A toy robot's chest needs a blue ornament that reads as a bolt of lightning or a loose wire.

- It is fixed to a PETG panel, 32 mm wide and 30 mm high, drawn by hand with a 3D pen. The panel's beads run up and down at a pitch of 1.8 mm, with grooves 0.5 mm deep between them.
- Measured from the middle of the panel's lower edge, an orange bar 13.5 mm wide begins 20.1 mm up. The ornament goes below it.
- Children pick at it, so it should have no loose ends or sharp edges.
- It must be made by hand with the same pen, whose bead is about 1.8 mm wide.
- 5,000 a year.

A zigzag can be one stroke of the pen, so it has no joints to pick open. PETG welds to the panel's own PETG.

The stroke has six runs at right angles and covers 7.4 × 13.7 mm. Its top ends 0.2 mm below the bar. The level runs stand 1.9 and 2.4 mm apart, face to face, so the panel's colour shows between them and the line stays legible.

It is 2.2 mm wide. That is more than the 1.8 mm pitch of the panel's beads, so even an upright run always rests on a crown and can't sink into a groove. It is 1.5 mm high, flat below for the weld, and its upper edges are rounded to 1 mm. Ends and outer corners are round too.

The model, in OpenSCAD:

```openscad
// Chest zigzag, flat side down on z = 0. X is measured from the panel's middle, Y from 15 mm below its lower edge.

$fn = 96;

BEAD_GAP = 0.1;
PANEL_T = 1.5;
ZIGZAG_W = 2.2;
ZIGZAG = [[0, 33.8], [0, 31], [3.9, 31], [3.9, 26.9], [-1.3, 26.9], [-1.3, 22.3], [3.8, 22.3]];

height = PANEL_T;
radius = ZIGZAG_W / 2 - BEAD_GAP;
step = 360 / $fn;

function unit(v) = v / norm(v);
function heading(v) = atan2(v[1], v[0]);

// Round one square corner of the pen's path: [point, direction to the right].
function bend(before, corner, after, r) =
    let (
        a = unit(before - corner),
        b = unit(after - corner),
        centre = corner + r * (a + b),
        side = -sign(cross(a, b))
    )
    [for (t = [0:step:90])
        let (out = -b * cos(t) - a * sin(t))
        [centre + r * out, side * out]];

// Half a turn around an end of the path, facing away from it.
function cap(end, facing) =
    [for (t = [-90:step:90]) [end, [cos(facing + t), sin(facing + t)]]];

// What one stroke of the pen through these points covers,
// counterclockwise, as [point on the path, direction to the edge].
function stroke(points, width) =
    let (
        last = len(points) - 1,
        path = [for (i = [1:last - 1])
            each bend(points[i - 1], points[i], points[i + 1], width / 2 + BEAD_GAP)]
    )
    concat(
        path,
        cap(points[last], heading(points[last] - points[last - 1])),
        [for (i = [len(path) - 1:-1:0]) [path[i][0], -path[i][1]]],
        cap(points[0], heading(points[0] - points[1]))
    );

// Half the bead's cross-section, from the foot to the flat top: [half width, z].
function section(width) = concat(
    [[width / 2, 0]],
    [for (t = [0:step:90])
        [width / 2 - radius + radius * cos(t), height - radius + radius * sin(t)]]
);

module bead(points, width) {
    outline = stroke(points, width);
    levels = section(width);
    n = len(outline);
    top = len(levels) - 1;

    polyhedron(
        points = [for (level = levels, p = outline)
            let (xy = p[0] + level[0] * p[1])
            [xy[0], xy[1], level[1]]],
        faces = concat(
            [[for (i = [0:n - 1]) i]],
            [for (k = [0:top - 1], i = [0:n - 1])
                let (j = (i + 1) % n)
                [k * n + i, (k + 1) * n + i, (k + 1) * n + j, k * n + j]],
            [[for (i = [n - 1:-1:0]) top * n + i]]
        ),
        convexity = 6
    );
}

bead(ZIGZAG, ZIGZAG_W);
```
